Inside the wing of a camera aircraft, a servo moves the flap through a short link. The link's two ends are bought spring clevises; this job is the piece between them.

- The pins in the servo arm and the flap's horn are 60 mm apart.
- Each clevis has an M2 thread, 6 mm deep, whose mouth is 16 mm from its pin. An M2 lock nut, 1.6 mm thick, sits against the mouth.
- The flap's neutral must be adjustable at assembly, by shortening or lengthening the link.
- The servo can give 0.75 N·m on a 12 mm arm, in push or pull.
- The wing is closed after assembly, and the air inside can be damp.
- Quantity: 80 a year.

At stall the servo pushes with 0.75 / 0.012 = 62 N. The clevises fix the thread at M2, so I use plain 2 mm rod, sawn and threaded at both ends. Stainless steel needs no coating inside a closed wing.

Buckling decides whether 2 mm is enough. Even if the whole 60 mm were only as thick as the thread's core, 1.5 mm, it would carry about 130 N, twice the load.

The rod is 38 mm long. Each end then stands 11 mm from its pin: 5 mm of thread is engaged, and 1 mm is left before the clevis bottoms, for trimming. The threads are 9 mm long. That covers the 5 mm in the clevis and the 1.6 mm nut, and leaves 2.4 mm for the nut to back off while the length is set.

The model, in build123d:

```python
"""Flap pushrod."""

import math
from collections import namedtuple
from build123d import *

GLUE = 0.1  # bond line
SKIN = 0.4
INSET = SKIN + GLUE
Face2D = namedtuple("Face2D", "tail slope straight full")
WING_SECTION = {1: Face2D(-0.008, 0.161, 0.74, 1.1), -1: Face2D(-0.0116, -0.044, 0.46, 0)}
NOSE_U = 0.03
SPAR_U = 0.3
HINGE_U = 0.74
WING_Z = 135
CHORD = 336
JOINT_X = 417
FLAP_HORN_X = 189
FLAP_HORN_EYE = (-3.5, 11)
CLEVIS_LENGTH = 16
CLEVIS_THREAD = 6
ROD_D = 2
Servo = namedtuple("Servo", "x y z shaft arm")  # case sizes, place of the shaft, radius of the arm
WING_SERVO = Servo(30, 30, 10, -8, 12)
SERVO_OFFSET = -8
SERVO_LIFT = 0.7
ARM_STAND = 4
FLAP_SERVO_Y = -53
LOW = (Align.CENTER, Align.CENTER, Align.MIN)


def sin(degrees):
    return math.sin(math.radians(degrees))


def cos(degrees):
    return math.cos(math.radians(degrees))


def steps(first, last, count):
    return [first + (last - first) * k / count for k in range(count + 1)]


def facing(at, z_dir, x_dir=None):
    return Location(Plane(at, x_dir=x_dir, z_dir=z_dir))


def point(place, *at):
    return (place * Pos(*at)).position


class Panel(namedtuple("Panel", "section root tip span")):
    """A straight or tapered lifting surface along x, whose spar line stands square to its root."""

    def chord(self, x):
        return self.root + (self.tip - self.root) * x / self.span

    def y(self, x, u):
        return SPAR_U * self.root + (u - SPAR_U) * self.chord(x)

    def u(self, x, y):
        return SPAR_U + (y - SPAR_U * self.root) / self.chord(x)

    def ordinate(self, side, u):
        face = self.section[side]
        r = min(math.sqrt(max(u, 0) / face.straight), 1)
        return face.tail + face.slope * (1 - u) - (face.tail + face.slope) * (1 - r) ** 2 * (1 + face.full * r)

    def slope(self, side, u):
        return (self.ordinate(side, u + 1e-6) - self.ordinate(side, u - 1e-6)) / 2e-6

    def at(self, side, x, u, inset=0):
        """A point of the upper (1) or lower (-1) face, or so far inside it."""
        normal = Vector(0, -self.slope(side, u), 1).normalized() * side
        return Vector(x, self.y(x, u), self.chord(x) * self.ordinate(side, u)) - normal * inset

    def z(self, side, x, y, inset=0):
        u = self.u(x, y)
        return self.chord(x) * self.ordinate(side, u) - side * inset * math.hypot(1, self.slope(side, u))

    def edge(self, side, x, u0, u1, inset=0):
        return Edge.make_spline([self.at(side, x, r * r, inset) for r in steps(math.sqrt(u0), math.sqrt(u1), 20)], parameters=steps(0, 1, 20))

    def profile(self, x, u0, u1, inset=0):
        """The section between two shares of the chord."""
        return between(self.edge(1, x, u0, u1, inset), self.edge(-1, x, u0, u1, inset))

    def nose(self, x, u1):
        """The section from the leading edge to a share of the chord."""
        shares = [(side, r * r) for side, run in ((1, steps(math.sqrt(u1), 0, 20)), (-1, steps(0, math.sqrt(u1), 20)[1:])) for r in run]
        edge = Edge.make_spline([self.at(side, x, u) for side, u in shares], parameters=steps(0, 1, 40))
        return Face(Wire([edge, Edge.make_line(edge @ 1, edge @ 0)]))

    def skin(self, side, x, u1):
        return between(self.edge(side, x, NOSE_U, u1), self.edge(side, x, NOSE_U, u1, SKIN))

    def rib(self, x, y0, y1, inset=INSET):
        """The flat outline of what stands inside the skins between two stations."""
        return between(*(Edge.make_spline([(y, self.z(side, x, y, inset)) for y in steps(y0, y1, 6)]) for side in (1, -1)))

    def hinge(self, x, u):
        """A hinge line in the lower face: x along it, y aft in that face."""
        along = self.at(-1, x + 1, u) - self.at(-1, x, u)
        return facing(self.at(-1, x, u), along.cross(self.at(-1, x, 1) - self.at(-1, x, u)), along)


def between(first, second):
    """The face between two open curves."""
    return Face(Wire([first, Edge.make_line(first @ 1, second @ 1), second, Edge.make_line(second @ 0, first @ 0)]))


CENTRE = Panel(WING_SECTION, CHORD, CHORD, JOINT_X)
WING = Pos(0, 0, WING_Z)


class Linkage(namedtuple("Linkage", "hinge mount servo arm_at eye")):
    """Servo arm, pushrod and horn as a four-bar in the plane x = 0 of the hinge. mount: the servo frame's face; arm_at: the arm's angle at neutral."""

    def shaft(self):
        return point(self.mount, arm_plane(self.servo), self.servo.shaft, SERVO_LIFT + self.servo.z / 2)

    def length(self):
        tip = self.shaft() + Vector(0, cos(self.arm_at), sin(self.arm_at)) * self.servo.arm
        return round((Vector(0, *self.eye) - tip).length)

    def places(self, angle):
        """Where surface, arm and rod stand at a deflection."""
        shaft, eye, arm, rod = self.shaft(), point(Rot(angle, 0, 0), 0, *self.eye), self.servo.arm, self.length()
        reach = eye - shaft
        spread = math.degrees(math.acos((arm**2 + reach.length**2 - rod**2) / (2 * arm * reach.length)))
        arm_place = Pos(shaft) * Rot(math.degrees(math.atan2(reach.Z, reach.Y)) + math.copysign(spread, self.arm_at), 0, 0)
        tip = point(arm_place, 0, arm, 0)
        rod_place = Pos(tip) * Rot(math.degrees(math.atan2(eye.Z - tip.Z, eye.Y - tip.Y)), 0, 0)
        return [self.hinge * place for place in (Rot(angle, 0, 0), arm_place, rod_place)]


def arm_plane(servo):
    return SERVO_OFFSET + servo.x / 2 + ARM_STAND


FLAP_HINGE = CENTRE.hinge(FLAP_HORN_X, HINGE_U)
FLAP_MOUNT = Pos(-arm_plane(WING_SERVO), FLAP_SERVO_Y, INSET)
FLAP_LINK = Linkage(WING * FLAP_HINGE, FLAP_MOUNT, WING_SERVO, 100, FLAP_HORN_EYE)
ROD_START = CLEVIS_LENGTH - CLEVIS_THREAD + 1
link = FLAP_LINK

with BuildPart() as part:
    Cylinder(ROD_D / 2, link.length() - 2 * ROD_START, align=LOW)

result = part.part
```
